Both ends of a cable chain need a cover against knocks and stray hands. One end stays still on a tray, the other travels with the head. The same cover should serve both, 400 a year.

Datum: the chain's last pins (x = 0), its centre line (y = 0), and the surface that the cover stands on (z = 0). The end bracket is 48 wide and 32 high, runs from x = -24 to 0, and is held by two M4 screws at x = -12, y = ±12. Cables leave behind it, and the chain goes on towards +x.

At the fixed end a ball nut passes at y = -35, and an arm passes 100 above. On the travelling end the surface under the cover stops at x = 18, and the chain bends downwards, on an inside radius of 58, from x = 11.5 on when the head is at its far switch.

A short piece of rectangular tube already has the right form: open at both ends for chain and cables, closed round the rest. I take 60 x 40 mm with 2 mm walls, in aluminium 6063, sawn to 56 mm and anodised. Inside it's 56 x 36 mm, so the bracket has 4 mm on each side and 4 mm above, and the nut passes 5 mm away.

The bracket stands on the tube's floor. Its own two M4 screws go through 4.5 mm holes there and hold the hood as well. The tube reaches 28 mm either side of the pins and so covers the bracket and the first link. The front wall stays whole: through a 38 x 24 mm window fingers would get to the chain, and at the fixed end the nut passes 5 mm in front of the wall and could shear them. No cable needs a window.

The length has a price. With the head at its far switch, the chain's underside lies 2.4 mm below the top of the floor at the hood's mouth. It would rub on the edge of a full-length floor, and no rounding of a 2 mm wall takes up 2.4 mm. So the floor is milled back 28 mm from this mouth, as far as the pins, over its inside width of 56 mm. A 10 mm cutter leaves the 5 mm radii in the two corners, which lie beside the chain. The surface below is then no hindrance: where it stops, at x = 18, the chain has dropped 0.4 mm of the 2 mm that the floor leaves free.

CAD program (CadQuery, mm):

```python
"""Chain hood. x and y are the brief's; z = 0 is the middle of the tube's height, 20 above the surface that it stands on."""

import cadquery as cq

METRIC = {2: (0.4, 2.4, 4.4, 3.8, 1.5), 2.5: (0.45, 2.9, 5.2, 4.5, 2), 3: (0.5, 3.4, 6.5, 5.5, 2.5), 4: (0.7, 4.5, 8, 7, 3),
          5: (0.8, 5.5, 10, 8.5, 4), 6: (1, 6.6, 11, 10, 5), 8: (1.25, 9, 14.5, 13, 6), 12: (1.75, 13, 20, 18, 10)}
SHEET = 2
CHAIN_END = 24
CHAIN_SCREWS = (-12, 12)
X_CHAIN_END = 24
HOOD_X = 24
HOOD = (60, 40)
HOOD_L = 56

HOOD_SCREWS = [(X_CHAIN_END - CHAIN_END / 2 - HOOD_X, v) for v in CHAIN_SCREWS]

wide, high = HOOD
tube = (
    cq.Workplane("YZ")
    .rect(wide, high)
    .rect(wide - 2 * SHEET, high - 2 * SHEET)
    .extrude(HOOD_L / 2, both=True)
)

# the floor ends at the pins, so that the chain can bend down
opening = (
    cq.Workplane("XY", origin=(HOOD_L / 2, 0, -high / 2))
    .box(HOOD_L, wide - 2 * SHEET, SHEET, centered=(True, True, False))
    .edges("|Z")
    .fillet(5)
)

screws = (
    cq.Workplane("XY", origin=(0, 0, -high / 2))
    .pushPoints(HOOD_SCREWS)
    .circle(METRIC[4][1] / 2)
    .extrude(SHEET)
)

result = tube.cut(opening).cut(screws)
```
